A toy-brick wheel has to run on a servo-type output shaft, and this piece joins the two. Datum: the gearmotor's end face, measured outward along the shaft.

- Shaft: 20-tooth spline, 4.8 mm over the tips and 4.3 mm at the roots, from 0.2 to 3.3 mm. A gate scar up to 1.6 mm from the axis may mark its end. A 1.1 mm pilot hole runs 4.3 mm into that end.
- Wheel hub: its inner face sits at 5.15 mm. Its cross-shaped hole has 1.84 mm arms, with 0.5 mm radii at the corners between them, and is 4.79 mm across from 5.45 to 11.05 mm, then 5.0 mm.
- The wheel goes on and off by hand, with 30 to 50 N, while this piece stays on the shaft.
- Anything inside the hub must let the wheel pass over it. Between gearmotor and hub, stay within 10 mm diameter.
- Torque 0.14 N m when the wheel is held; weight 0.6 N at 11 mm.
- Quantity: 20,000 a year.

One end is a socket and the other a standard cross axle, both small and repeated 20,000 times, so I mould the piece. PA6 is tough enough to have a wheel pushed on and off many times.

The body is 8 mm across and 4.75 mm long. Its spline socket is 2.9 mm deep with 0.02 mm of play. The socket's floor seats on the shaft's end, which keeps the body 0.4 mm off the gearmotor. A shallow recess in that floor clears the gate scar.

A 1.5 mm bore runs right through for a 1.4 mm screw into the shaft's pilot hole. The screw holds the adapter when the wheel is pulled, and its 2.7 mm head is small enough for the hub to pass over.

The cross is 4.8 mm over 1.8 mm arms and 6.4 mm long, with 0.5 mm root radii. A push fit over its whole surface would vary too much from shot to shot. Each arm's tip therefore has a crush rib standing 0.02 mm proud, and the end is chamfered to lead the hub on.

The part in CadQuery (millimetres):

```python
"""Wheel adapter. z runs outward from its mouth, which lies 0.4 mm beyond the gearmotor's end face."""

import math
import cadquery as cq

DRAFT = 0.6  # degrees, on the round body
TRACK = 75.6
HUB_Z = (-5.9, 2.3)
CROSS_D, CROSS_ARM, CROSS_ROOT_R = 4.8, 1.8, 0.5
CRUSH_RIB = (0.5, 0.02)  # diameter of the round rib sunk into the tip of each arm, and how far it stands proud; a wheel goes on and off with 30 to 50 N
CASE_GAP = 0.3  # between the two gearmotors, which stand back to back
OUTPUT_Z = (20.9, 24.7, 25.1, 26.8, 29.9)  # underside, top of teeth, of shoulder, of neck, of spline
SPLINE_TEETH, SPLINE_D, SPLINE_ROOT_D = 20, 4.8, 4.3  # the output spline of 9 g servos
ADAPTER_D = 8
ADAPTER_MOUTH = 27  # like OUTPUT_Z, on the gearmotor's own z, where its end face is at 26.6
SOCKET_DEPTH = OUTPUT_Z[4] - ADAPTER_MOUTH
ADAPTER_SHOULDER = TRACK / 2 + HUB_Z[0] - CASE_GAP / 2 - ADAPTER_MOUTH
CROSS_L = 6.4
ADAPTER_SCREW_D = 1.4


def level(z):
    return cq.Workplane("XY", origin=(0, 0, z))


def revolved(*points):
    """Turns a profile of (radius, z) points about the z axis."""
    return cq.Workplane("XZ").polyline(points).close().revolve(360, (0, 0, 0), (0, 1, 0))


def polar(radius, degrees):
    return radius * math.cos(math.radians(degrees)), radius * math.sin(math.radians(degrees))


def spline(z, depth, play=0):
    step = 360 / SPLINE_TEETH
    corners = ((SPLINE_ROOT_D, -0.4), (SPLINE_D, -0.1), (SPLINE_D, 0.1), (SPLINE_ROOT_D, 0.4))
    points = [polar((d + play) / 2, (k + part) * step) for k in range(SPLINE_TEETH) for d, part in corners]
    return level(z).polyline(points).close().extrude(depth)


def cross(z, length):
    """The building-brick cross axle."""
    return (
        level(z)
        .rect(2 * CROSS_D, CROSS_ARM)
        .extrude(length)
        .union(level(z).rect(CROSS_ARM, 2 * CROSS_D).extrude(length))
        .edges("|Z")
        .edges(cq.selectors.BoxSelector((-CROSS_ARM, -CROSS_ARM, z), (CROSS_ARM, CROSS_ARM, z + length)))
        .fillet(CROSS_ROOT_R)
        .intersect(level(z).circle(CROSS_D / 2).extrude(length))
    )


tip = ADAPTER_SHOULDER + CROSS_L
mouth_r = ADAPTER_D / 2 - ADAPTER_SHOULDER * math.tan(math.radians(DRAFT))
lead_r = (SPLINE_D + 0.6) / 2

ribs = (
    level(ADAPTER_SHOULDER)
    .polarArray(CROSS_D / 2 + CRUSH_RIB[1] - CRUSH_RIB[0] / 2, 0, 360, 4)
    .circle(CRUSH_RIB[0] / 2)
    .extrude(CROSS_L)
)
# lead-in on the cross
lead_in = revolved((CROSS_D / 2 - 0.4, tip), (CROSS_D / 2 + 0.1, tip - 0.5), (CROSS_D / 2 + 0.1, tip))

result = (
    revolved((0, 0), (mouth_r, 0), (ADAPTER_D / 2, ADAPTER_SHOULDER), (0, ADAPTER_SHOULDER))
    .union(cross(ADAPTER_SHOULDER, CROSS_L))
    .union(ribs)
    .cut(lead_in)
    .cut(spline(0, SOCKET_DEPTH, play=0.02))
    .cut(level(SOCKET_DEPTH).circle(3.3 / 2).extrude(0.2))  # clears the gate scar on the spline's end
    .cut(revolved((0, 0), (lead_r, 0), (lead_r - 0.25, 0.25), (0, 0.25)))
    .cut(level(0).circle((ADAPTER_SCREW_D + 0.1) / 2).extrude(tip))
)
```
